- A fixed axle for a hub-motor wheel; the wheel turns round it and the motor's leads leave through it.
- Positions in mm from the tyre's middle, outward positive.
- Bearings: 6003 (17 bore) from -33 to -23, and 6002 (15 bore) from 19.5 to 28.5.
- Stator: 17 bore, from -12 to 14, with a 5 x 5 x 16 key centred at 1, held by a standard circlip.
- Clamp: a 16 mm bore from -43 to its floor at -90, through which a notch 9.5 mm wide lets the leads out. A cap presses from below, 7 mm from the axis.
- Leads: three of 1.5 mm and one of 2.4 mm enter from the side at -17.5, through a bush of 8 mm outside, and leave at the inner end.
- Load: 200 N at 0, when the robot lands on one wheel, and 5 N m of motor reaction.
- Indoors, dry.
- Needed: 1,200 a year.

Everything here is round about one line, so the axle is turned from C45: the outer end first, then the long inner end on the tailstock.

A 21.5 mm collar between -23 and -12 separates the inner bearing from the stator. The bearing slides on over the 16 mm shank; the stator comes from the other end, over the 15 mm seat. Each meets its own shoulder. A groove at 14 takes the circlip.

A 10 mm bore, 76 mm deep, passes all four leads and meets an 8 mm cross hole in the collar, where there is most metal. The flat, keyway and cross hole lie on the same side, so they are milled in one set-up. The flat, 7 mm from the axis, stops the axle from turning in its clamp.

At the clamp's mouth 200 N x 43 mm is 8.6 N m. With bore and flat taken off, that gives about 30 MPa. Blackening guards against rust.

CAD program (CadQuery, mm):

```python
"""Axle. Hollow for the motor lead, with a flat for the clamp and a keyway for the stator."""

from math import radians, tan
import cadquery as cq

LEAD_IN = 0.5
INNER_BEARING, INNER_BEARING_Z = (17, 35, 10), -33  # 6003
OUTER_BEARING, OUTER_BEARING_Z = (15, 32, 9), 19.5  # 6002
AXLE_D, AXLE_END, AXLE_BORE, AXLE_FLAT, FLAT_END = 16, -90, (10, 76), 7, -40
COLLAR_D, STATOR_SEAT = 21.5, (-12, 14)
KEY, KEY_Z, KEY_DEPTH = (5, 16), 1, 3  # DIN 6885
CLIP_GROOVE = (16.2, 1.1)  # DIN 471
LEAD_HOLE = 8
LEAD_Z = -17.5


def turned(profile):
    """A round piece from its half section of (radius, z)."""
    return cq.Workplane("XZ").polyline(profile).close().revolve(360, (0, 0), (0, 1))


def drilled(at, along, d, depth):
    """A blind hole, plain to depth."""
    return cq.Workplane(cq.Plane(at, normal=along)).circle(d / 2).extrude(depth)


def bore_of(bearing):
    return bearing[0] / 2


C = LEAD_IN
COLLAR_Z = INNER_BEARING_Z + INNER_BEARING[2]
AXLE_TIP = OUTER_BEARING_Z + OUTER_BEARING[2]
SEAT_START = INNER_BEARING_Z - 3
STATOR_BORE = INNER_BEARING[0]
BIG_SEAT, SMALL_SEAT = bore_of(INNER_BEARING) + 0.006, bore_of(OUTER_BEARING) + 0.006  # m5
AXLE_INNER = [(AXLE_D / 2 - 0.015 - C, AXLE_END), (AXLE_D / 2 - 0.015, AXLE_END + C), (AXLE_D / 2 - 0.015, SEAT_START), (BIG_SEAT, SEAT_START + 1),
              (BIG_SEAT, COLLAR_Z), (COLLAR_D / 2, COLLAR_Z)]
AXLE_OUTER = [(SMALL_SEAT - C, AXLE_TIP), (SMALL_SEAT, AXLE_TIP - C), (SMALL_SEAT, OUTER_BEARING_Z), (STATOR_BORE / 2 - 0.01, OUTER_BEARING_Z),
              (STATOR_BORE / 2 - 0.01, STATOR_SEAT[0]), (COLLAR_D / 2, STATOR_SEAT[0])]

d, depth = AXLE_BORE
axle = turned([(0, AXLE_END + depth + d / 2 * tan(radians(31))), (d / 2, AXLE_END + depth), (d / 2, AXLE_END), *AXLE_INNER, *AXLE_OUTER[::-1], (0, AXLE_TIP)])
clip_groove = (
    cq.Workplane("XY", origin=(0, 0, STATOR_SEAT[1]))
    .circle(COLLAR_D / 2)
    .circle(CLIP_GROOVE[0] / 2)
    .extrude(CLIP_GROOVE[1])
)
flat = (
    cq.Workplane("XY", origin=(AXLE_FLAT, 0, AXLE_END))
    .box(5, AXLE_D, FLAT_END - AXLE_END, centered=(False, True, False))
)
keyway = (
    cq.Workplane("YZ", origin=(STATOR_BORE / 2 - KEY_DEPTH, 0, KEY_Z))
    .slot2D(KEY[1] + 0.2, KEY[0], 90)
    .extrude(KEY[0])
)
lead_hole = drilled((0, 0, LEAD_Z), (1, 0, 0), LEAD_HOLE, COLLAR_D)

result = axle.cut(clip_groove).cut(flat).cut(keyway).cut(lead_hole)
```
